The suction for a carton gripper comes up from the floor in a thick hose and goes on along the robot in a thinner, more flexible one. This part joins the two and is the point at which they are held to the robot. The thin hose is 25 mm inside and 30 outside, the thick one 35 and 40; each ends in a 20 mm soft cuff and is closed with a 7 mm band clamp. A 15 mm wide rubber-lined clip grips the joint on a 30 mm diameter, and a second clip, 160 mm further along, grips the thick hose itself; its middle lies 5 mm higher and 5 mm further out from the robot, 7 mm off the first one's line. The pressure is 0.4 bar below atmosphere, the air carries dust, and the gripper's nozzles have 50 mm² of open area in all. Yearly need: 400.

Both hoses and the clip want round seats in line, so this is a lathe part, turned from thick aluminium tube. The tube's 20 mm bore runs straight through. It gives 314 mm², six times the area of the nozzles, so it doesn't throttle the gripper, and between its ends it has no step where dust could settle.

Each end is a 28 mm tail, 25 and 35 mm across, with a tapered tip to start the cuff. The shoulders behind them match the hoses' outsides, 30 and 40 mm, so each joint is flush but for its clamp. Between the shoulders lie 85 mm at 30 mm diameter, where the clip sits, then a 20 mm cone and 20 mm at the full 40 mm.

With the clip 20 mm from the small shoulder, the thick end stops 133 mm from the clip's middle, clear of the second clip. The 7 mm between the clips' lines tilts the joint by 2.5° at most, or 0.7 mm over the clip's width, which the rubber lining and the soft hose take up. The large tail is heavier than it needs to be, at 7.5 mm of wall; boring it out would cost a second operation.

The part in OpenSCAD (millimetres):

```openscad
// Hose coupler.

$fn = 96;

HOSE = 30;
FEED_HOSE = 40;
COUPLER_LENGTH = 125;
COUPLER_BORE = 20;  // between hoses of 25 and 35 bore
HOSE_COUPLER = [
    [COUPLER_BORE, -28], [22, -28], [25, -22], [25, 0],
    [HOSE - 1, 0], [HOSE, 0.5], [HOSE, COUPLER_LENGTH - 40],
    [FEED_HOSE, COUPLER_LENGTH - 20], [FEED_HOSE, COUPLER_LENGTH],
    [35, COUPLER_LENGTH], [35, COUPLER_LENGTH + 22],
    [32, COUPLER_LENGTH + 28], [COUPLER_BORE, COUPLER_LENGTH + 28]
];

// Revolves a closed profile of [diameter, height] about the z axis.
module turned(profile) {
    rotate_extrude()
        polygon([for (p = profile) [p[0] / 2, p[1]]]);
}

turned(HOSE_COUPLER);
```
